After a stator is wound, each of its twelve slots must be shut toward the rotor, and the two coils in it, which may belong to different phases of a 200 V motor, must be kept apart. Radii are from the motor axis. A film liner 39 mm long has two lips at radius 10.6 to 10.8 with a gap of 1.2 mm between them, and its floor is at 16.7. Inside the liner the slot is 2.8 mm wide at radius 10.8 and 3.05 at 11.3. The coils begin at 11.35 and leave a lane 1 mm wide between them. Their end turns stand up to 2.05 mm beyond the liner. At the rear a connection board, put on after the wedges, lies across the slots 2.2 mm beyond the liner. The winding reaches 130 °C and is varnished afterwards. That makes 240,000 pieces a year.

One T-shaped section does both jobs. The cap is 0.5 mm thick and 2.4 to 2.85 mm wide. It rests on the liner's lips and cannot fall through their 1.2 mm gap. The web is 0.7 mm thick, so it slides down the 1 mm lane with 0.15 mm a side, and it ends 0.1 mm short of the liner's floor.

The section is the same all along, so the wedge is cut from an extruded profile. At 240,000 a year that needs one die and a saw, with no mould to fill at 0.7 mm over such a length. PBT with 30 % glass stays stiff enough to be pushed in from the end, and it insulates at winding heat.

The length is 43 mm, 2 mm past the liner at each end, so the web also parts the end turns. That leaves only 0.2 mm to the connection board, so the wedge is pushed in from the front, against a stop at the rear.

The part in build123d (millimetres):

```python
"""Slot wedge. Its cap lies on the liner's lips; its web stands in the lane between the coils, out to the end turns."""

import math
from build123d import *

SLOTS = 12
SHEETS = 100
SHEET_T = 0.35
STACK_L = SHEETS * SHEET_T
TOOTH_W = 2.5
SLOT_TOP = 10.6
SLOT_FLOOR = 16.9
HALF_SLOT = 180 / SLOTS
LINER_T = 0.2
WEDGE_CAP, WEDGE_WEB, WEDGE_OUT = 0.5, 0.7, 2
INSULATOR_T = 2


def lean(length, draft):
    return length * math.tan(math.radians(draft))


def slot_flank(x, inset=0):
    """Half the width of a slot at x along its middle."""
    return lean(x, HALF_SLOT) - (TOOTH_W / 2 + inset) / math.cos(math.radians(HALF_SLOT))


LINER_L = STACK_L + 2 * INSULATOR_T
WEDGE_L = LINER_L + 2 * WEDGE_OUT


def wedge_corners():
    low, high, tip = SLOT_TOP + LINER_T, SLOT_TOP + LINER_T + WEDGE_CAP, SLOT_FLOOR - LINER_T - 0.1
    side = [(low, slot_flank(low, LINER_T) - 0.2), (high, slot_flank(high, LINER_T) - 0.1), (high, WEDGE_WEB / 2), (tip, WEDGE_WEB / 2)]
    return [(x, -y) for x, y in side] + side[::-1]


with BuildPart() as wedge:
    with BuildSketch():
        Polygon(*wedge_corners(), align=None)
    extrude(amount=WEDGE_L / 2, both=True)

result = wedge.part
```
